Design the body of a sputtering cathode that closes an opening in a vacuum lid; 36 a year.

Datum: the opening's centre on the lid's top face, z up.

- Opening: 574 x 141 mm. On it lies a 10 mm insulator, open 563 x 130, with 10 mm screw holes at x = 0, ±260, y = ±89 for M6 screws in insulating bushes. A 3.5 mm O-ring seals there, 590 x 157.
- Target: 560 x 127 x 10, on 0.2 mm foil at z = -14, with M4 screws at x = 0, ±127, ±254, y = ±57.5.
- Magnets, 31 high, under a flat yoke at z = 25, which M5 screws hold at x = ±306, y = 0: a ring 547.6 x 102.6, 13.6 wide, round a bar 451.6 x 19.6. At most 19 mm to the target's front.
- Water: 12 l/min, in and out at x = ±243, y = 0. Power: M8 stud at x = -130, y = -89.

It carries 1,000 V, 7 kW of heat and atmospheric pressure (factor 2 against yield). Our mills take 600 mm, the router more.

One piece must hold the vacuum, carry the current and cool the target. Oxygen-free copper does all three and can be brazed. At 630 mm the body is too long for the mills, so it is routed.

A 15 mm flange, 630 x 196, rests on the insulator and holds the O-ring groove. A 560 x 127 block reaches down to the target, 1.5 mm clear of the insulator's opening.

The magnet pockets leave an 8 mm floor. Magnet to target front is then 8 + 0.2 + 10 = 18.2 mm. As a strip across the 141 mm opening the floor sees 0.101 x 141² / 8 / (8² / 6) = 24 MPa. Copper softened by brazing may yield at 50 MPa, so the factor of 2 leaves no room for a thinner floor.

Water runs in a loop between the magnet rows, over that same floor. Its two ways of 10 x 6.5 mm give 200 cm³/s / 1.3 cm² = 1.5 m/s. A 20 mm wide step above the channel seats a brazed cover.

The M4 threads lie outside the magnet ring and end blind, so they cannot leak.

CAD program (FreeCAD, mm):

```python
"""Cathode body. z = 0 is the lid's top face. The water runs between the magnet rows, behind the racetrack."""

import math
import FreeCAD as App
import Part
from FreeCAD import Vector

CATHODE_SEAL = (590, 157, 25, 3.5)
GROOVE_WIDE, GROOVE_DEEP = 1.3, 0.77  # in cords
TARGET = (560, 127)
TARGET_HOLES = [(127 * k, y) for k in range(-2, 3) for y in (-57.5, 57.5)]
CATHODE, INSULATOR_T, CATHODE_TOP, CATHODE_DROP, MAGNET_H = (630, 196), 10, 25, 14, 31
CATHODE_HOLES = [(x, y) for x in (-260, 0, 260) for y in (-89, 89)]
YOKE_HOLES = [(-306, 0), (306, 0)]
STUB_Z = 0.5
POWER_STUD_AT = (-130, -89)
COARSE = {3: 0.5, 4: 0.7, 5: 0.8, 6: 1, 8: 1.25, 10: 1.5, 12: 1.75, 16: 2}


def drill(d, a, b, at):
    return [Part.makeCylinder(d / 2, b - a, Vector(x, y, a)) for x, y in at]


def tap(thread, a, b, at):
    """A blind thread from the face at a up to b, and the core hole beyond it; thread is a metric size."""
    pitch = COARSE[thread]
    return drill(thread, a, b, at) + drill(core_size(thread, pitch), a, b + math.ceil(2 * pitch), at)


def core_size(d, pitch):
    return round(d - pitch, 1)


def pad(wide, long, radius, a, b, rim=0):
    """A rectangle with round corners; with rim, only a band of that width inside its outline."""
    box = Part.makeBox(wide, long, b - a, Vector(-wide / 2, -long / 2, a))
    upright = [e for e in box.Edges if abs(e.Vertexes[0].Z - e.Vertexes[1].Z) > 1e-6]
    solid = box.makeFillet(radius, upright)
    if rim:
        solid = solid.cut(pad(wide - 2 * rim, long - 2 * rim, radius - rim, a, b))
    return solid


def seal_groove(seal, face):
    """The groove for a seal in the face at that height, with the metal above it. The ring hugs the inner wall."""
    wide, long, radius, cord = seal
    grow = (2 * GROOVE_WIDE - 1) * cord
    return pad(wide + grow, long + grow, radius + grow / 2, face, face + GROOVE_DEEP * cord, rim=GROOVE_WIDE * cord)


MAGNET_Z, MAGNET_RING, MAGNET_BAR = CATHODE_TOP - MAGNET_H, (548, 103, 45), (452, 20, 8)
CHANNEL, CHANNEL_W, COVER_SEAT, COVER_SEAT_W = (496, 57, 23), 10, (506, 67, 28), 20  # two ways of 10 x 6.5: 1.5 m/s at 12 l/min

part = pad(*CATHODE, 8, INSULATOR_T, CATHODE_TOP)
part = part.fuse(pad(*TARGET, 10, -CATHODE_DROP, INSULATOR_T))
part = part.cut(pad(*MAGNET_RING, MAGNET_Z, CATHODE_TOP, rim=14))
part = part.cut(pad(*MAGNET_BAR, MAGNET_Z, CATHODE_TOP))
part = part.cut(pad(*CHANNEL, MAGNET_Z, STUB_Z, rim=CHANNEL_W))
part = part.cut(pad(*COVER_SEAT, STUB_Z, CATHODE_TOP, rim=COVER_SEAT_W))
part = part.cut(tap(4, -CATHODE_DROP, 12 - CATHODE_DROP, TARGET_HOLES))
part = part.cut(seal_groove(CATHODE_SEAL, INSULATOR_T))
part = part.cut(drill(10, INSULATOR_T, CATHODE_TOP, CATHODE_HOLES))
part = part.cut(drill(5, INSULATOR_T, CATHODE_TOP, YOKE_HOLES))
part = part.cut(drill(8, INSULATOR_T, CATHODE_TOP, [POWER_STUD_AT]))

result = part.removeSplitter()
Part.show(result)
```
